A portable engine pump travels in a tube frame. This piece is the frame's rear end and the rear carrier's handhold. Lengths run back from the plane where it meets the front half; heights are from the ground.
- Continues the front half's two side tubes, 22 mm across with a 1.2 mm wall, 183 mm either side of the middle and 23 mm up.
- Two cross rails 344 mm long fit between the side tubes: one 80 mm back, and one 35 mm wide that straddles the joint.
- The starter's grip ends 123 mm back, and a hand needs 35 mm behind it. The starter's case ends 128 mm back.
- The handhold lies above the air cleaner, whose nut reaches 379 mm, and below 460 mm.
- Load: 400 N at the middle of the handhold.
- The bender needs radii of 55 mm or more and a straight between bends.
- Used outdoors and wet; 20,000 a year.

The side tubes settle the section: the same 22 x 1.2 mm mild steel tube, so that the ends butt and weld. Four bends on a mandrel bender make an upright U whose legs turn forward. Powder coat keeps off the rust.

The hoop's axis is 175 mm back. Its front face is then at 164 mm, 41 mm behind the starter's grip. The top reaches 415 mm, clear above the air cleaner. Bends of 65 mm below and 80 mm above leave a 206 mm straight to hold.

The tube's section modulus is 387 mm³. At the middle of the top, 400 N x 366 mm / 4 gives 95 MPa. At the welds, 200 N a leg x 175 mm gives 90 MPa. The steel yields at 235.

A 3 mm hole under one leg, 40 mm from the weld, lets the closed tube breathe during welding and stoving.

The model, in CadQuery:

```python
"""Rear hoop.

z is the height from the ground. y = 0 is the axis of the upright and y runs forward,
so the joint with the front half is at y = 175. SEAM_Y and REAR_Y are places along
the whole pump, counted toward the back; only their difference matters here.
"""

import cadquery as cq

TUBE_D, LOW_BEND, TOP_BEND = 22, 65, 80
HOOP_X, HOOP_TOP, SIDE_Z = 183, 404, 23
TUBE_WALL = 1.2
SEAM_Y = 145
REAR_Y = 320
VENT_D, VENT_AT = 3, 40  # lets the closed tube breathe for welding and stoving
RAIL_Z = SIDE_Z - TUBE_D / 2
reach = REAR_Y - SEAM_Y

side = [(reach, SIDE_Z), (0, SIDE_Z), (0, HOOP_TOP)]
points = [cq.Vector(-HOOP_X, *p) for p in side] + [cq.Vector(HOOP_X, *p) for p in side[::-1]]

# centreline: straight runs joined by square bends
edges = []
start = points[0]
for before, corner, after, radius in zip(
    points, points[1:], points[2:], (LOW_BEND, TOP_BEND, TOP_BEND, LOW_BEND)
):
    heading = (corner - before).normalized()
    bend_start = corner - heading * radius
    bend_end = corner + (after - corner).normalized() * radius
    edges.append(cq.Edge.makeLine(start, bend_start))
    edges.append(cq.Edge.makeTangentArc(bend_start, heading, bend_end))
    start = bend_end
edges.append(cq.Edge.makeLine(start, points[-1]))
path = cq.Wire.assembleEdges(edges)

tube = (
    cq.Workplane("XZ", origin=(-HOOP_X, reach, SIDE_Z))
    .circle(TUBE_D / 2)
    .circle(TUBE_D / 2 - TUBE_WALL)
    .sweep(path)
)

vent = (
    cq.Workplane("XY", origin=(-HOOP_X, reach - VENT_AT, RAIL_Z))
    .circle(VENT_D / 2)
    .extrude(2 * TUBE_WALL, both=True)
)

result = tube.cut(vent)
```
